- Carries one wheel of a lunar rover and turns it from a gearmotor. 40 a year.
- Datum: the face that the wheel's web sits on; distances are inward, mm.
- Bearings 12 × 24 × 6 at 8.8 to 14.8 and 22.8 to 28.8, with a spacer between their inner rings.
- Lip seal for a 14 shaft at 5.5 to 8.5. The housing's nose ends at 4.5.
- Gearmotor shaft: 6 mm with a flat 2.4 from its centre, tip at 13.8. The gearhead's pilot ends at 31.8.
- Motor plate round the axle's inner end: a recess 21.5 wide at 28.9 to 30.6, then an eye 12.5 wide to 31.7.
- Felt ring, 25 across, between housing and flange at 4 to 5.8; it rubs on the flange.
- Wheel: plastic web 4 thick, bore 16.4, in a hub recess 40.9 wide. On a 15 radius it has two slots for 3 mm drive pins at 0 and 180°, and six for M3 shoulder screws at 45, 90, 135, 225, 270 and 315°.
- Load: 213 N on the wheel's middle plane, 0.7 outboard of the datum; 2.5 N m peak torque.
- Dust outside, vacuum. The gearmotor must come off again.

The journal, the seal's land and the wheel's face must run true to each other, so they are turned in one chucking. Stainless 303 machines freely and gives the lip seal a surface that doesn't rust.

The journal is 12.01 mm, a light press in the bearings, and a circlip groove behind the inner one holds the axle in. At the outer bearing, 213 N × 12.5 mm on the hollow section (155 mm³) gives 17 MPa.

The gearmotor's shaft enters a broached D-bore with 0.025 mm of play all round, filled by retaining compound. At peak torque the flat sees about 140 MPa before the compound helps. A 6.5 mm hole behind the socket lets a rod push the shaft out again.

The flange is 40 across and 4 thick, half a millimetre clear of the housing. It has six M3 threads and two reamed holes for the drive pins. A 16 mm spigot guides the wheel on.

The model, in CadQuery:

```python
"""Axle. z points outboard; the brief's datum, the wheel's face, is at z = 36.8, so a distance inward is 36.8 - z."""

from math import cos, radians, sin, sqrt
import cadquery as cq

MOTOR_FACE = 4
SHAFT_D = 6
SHAFT_L = 19
SHAFT_FLAT = 2.4
PLATE_T = 6.5
JOURNAL_D = 12
BEARING_W = 6
SPACER_L = 8
BEARING_1, END_FLOAT = PLATE_T + 1.5, 0.1
BEARING_2 = BEARING_1 + BEARING_W + SPACER_L
SEAL_AT = BEARING_2 + BEARING_W
LAND_D = 14
SEAL_W = 3
SEAL_END = SEAL_AT + 0.3 + SEAL_W
HOUSING_END = SEAL_END + 1
AXLE_END, RING_T, GROOVE_W = 5.7, 1, 1.1
GROOVE_D = 11.5
GROOVE_AT = BEARING_1 - END_FLOAT - RING_T
SOCKET_PLAY, SOCKET_DRILL, SOCKET_END, PUSH_HOLE = 0.025, 4.8, MOTOR_FACE + SHAFT_L + 0.5, 6.5
FLANGE_D = 40
FLANGE_AT = HOUSING_END + 0.5
FLANGE_T = 4
SPIGOT_D = 16
SPIGOT_L = 3.5
WHEEL_SCREW_R = 15
WEB_AT = FLANGE_AT + FLANGE_T
DOWEL_D = 3
TIGHT = 0.01
REAMED_TIGHT = 0.03


def ring_of(radius, angles):
    return [(radius * cos(radians(a)), radius * sin(radians(a))) for a in angles]


def turned(points):
    """A round piece, from the (diameter, z) corners of its half section."""
    half = cq.Workplane("XZ").polyline([(d / 2, z) for d, z in points]).close()
    return half.revolve(360, (0, 0, 0), (0, 1, 0))


WHEEL_ANGLES, CAP_ANGLES, DOWEL_ANGLES = (45, 135, 225, 315), (90, 270), (0, 180)
AXLE_PROFILE = [(JOURNAL_D - 0.6, AXLE_END), (JOURNAL_D + TIGHT, AXLE_END + 0.3), (JOURNAL_D + TIGHT, SEAL_AT), (LAND_D - 0.6, SEAL_AT),
                (LAND_D, SEAL_AT + 0.8), (LAND_D, FLANGE_AT), (FLANGE_D - 0.6, FLANGE_AT), (FLANGE_D, FLANGE_AT + 0.3), (FLANGE_D, WEB_AT - 0.3), (FLANGE_D - 0.6, WEB_AT),
                (SPIGOT_D, WEB_AT), (SPIGOT_D, WEB_AT + SPIGOT_L - 0.5), (SPIGOT_D - 1, WEB_AT + SPIGOT_L)]

end = WEB_AT + SPIGOT_L
axle = turned([(SOCKET_DRILL, AXLE_END), *AXLE_PROFILE, (PUSH_HOLE, end), (PUSH_HOLE, SOCKET_END),
               (SOCKET_DRILL, SOCKET_END - 0.3 * (PUSH_HOLE - SOCKET_DRILL))])
axle = axle.cut(turned([(GROOVE_D, GROOVE_AT), (LAND_D, GROOVE_AT), (LAND_D, GROOVE_AT + GROOVE_W), (GROOVE_D, GROOVE_AT + GROOVE_W)]))

# D-bore for the gearhead's 6 mm flatted shaft. The flat bears along its whole length in the bore, about 140 MPa at its edge at peak torque, and retaining compound fills the play;
# a rod through the hole behind it presses the shaft out again
bore_r = SHAFT_D / 2 + SOCKET_PLAY
flat_y = SHAFT_FLAT + SOCKET_PLAY
flat_x = sqrt(bore_r**2 - flat_y**2)
socket = (
    cq.Workplane("XY", origin=(0, 0, AXLE_END))
    .moveTo(-flat_x, flat_y)
    .threePointArc((0, -bore_r), (flat_x, flat_y))
    .close()
    .extrude(SOCKET_END - AXLE_END)
)
axle = axle.cut(socket)

web = cq.Plane(origin=(0, 0, WEB_AT), xDir=(1, 0, 0), normal=(0, 0, 1))
axle = (
    axle.copyWorkplane(cq.Workplane(web))
    .pushPoints(ring_of(WHEEL_SCREW_R, WHEEL_ANGLES + CAP_ANGLES))
    .hole(3, FLANGE_T)
)
dowel_hole_d = DOWEL_D - REAMED_TIGHT
axle = (
    axle.copyWorkplane(cq.Workplane(web))
    .pushPoints(ring_of(WHEEL_SCREW_R, DOWEL_ANGLES))
    .cskHole(dowel_hole_d, dowel_hole_d + 2 * 0.3, 90, FLANGE_T)
)

result = axle
```
